In the hollow spindle of a turning camera head, the leads of a slip ring rise from the fixed base to the head. Something must turn the slip ring's rotor with the head and keep the leads off the fixed spindle. Heights are from the top of the slip ring's stator.

- Rotor: 14 mm diameter, its top 10 mm up.
- Spindle: fixed, bore 16.5 mm, its top 123 mm up.
- Driving plate on the head: from 124 to 125.9 mm up, hole 16.2 mm, with a tongue 3.7 mm wide pointing inward.
- Two leads, 5 and 6 mm thick, the 6 mm one the shorter, carry plugs up to 13 mm across, which must pass.
- Endless turning at 60°/s; the only load is the slip ring's slight friction.
- The slip ring must come out downward for replacement.
- 150 a year.

Between a 13 mm plug and a 16.5 mm bore there are 1.75 mm a side for wall and both clearances. Stock aluminium tube of 15.875 mm with a 0.9 mm wall fits: its 14.1 mm bore passes a single plug and slips over the rotor, and 0.3 mm stay free to the spindle.

The second plug does not pass whole. It comes beside the longer lead, and 13 + 5 = 18 mm are 3.9 mm more than the tube's bore and 1.5 mm more than the spindle's, so no other tube would help. The slip ring's designer is therefore asked to end the 6 mm lead in bare crimped contacts, in a bundle of 8 mm at most, which get their plug housing only in the head. The longer lead's plug goes through first, and the contacts follow beside its lead: 8 + 5 = 13 mm leave 1.1 mm in the tube's bore.

The tube is sawn to 128 mm. It starts 1 mm above the stator and covers 9 mm of the rotor, where a dab of silicone joins them and lets go at replacement. It ends 3 mm above the driving plate.

A notch in one side of the top, 4 mm wide and 6.7 deep, takes the plate's tongue. It is open upward, so tube and slip ring drop out together once the leads are unplugged in the head and the 6 mm lead's plug housing is off. The friction is slight, so 0.9 mm of wall is enough to drive.

The cut tube is tumbled, because a sharp edge would wear through the leads.

CAD program (CadQuery, mm):

```python
"""Wire tube."""

import cadquery as cq

WIRE_TUBE, WIRE_TUBE_Z = (15.875, 0.9), (1, 129)  # turns the slip ring's rotor; a plug 13 across passes its bore of 14.1 alone, then the other lead's bare contacts, 8 across at most, beside the first lead
TUBE_NOTCH = (4, 6.7)


tube = (
    cq.Workplane("XY", origin=(0, 0, WIRE_TUBE_Z[0]))
    .circle(WIRE_TUBE[0] / 2)
    .circle(WIRE_TUBE[0] / 2 - WIRE_TUBE[1])
    .extrude(WIRE_TUBE_Z[1] - WIRE_TUBE_Z[0])
)
notch = (
    cq.Workplane("YZ", origin=(0, 0, WIRE_TUBE_Z[1]))
    .slot2D(2 * TUBE_NOTCH[1], TUBE_NOTCH[0], 90)
    .extrude(WIRE_TUBE[0])
)

result = tube.cut(notch)
```
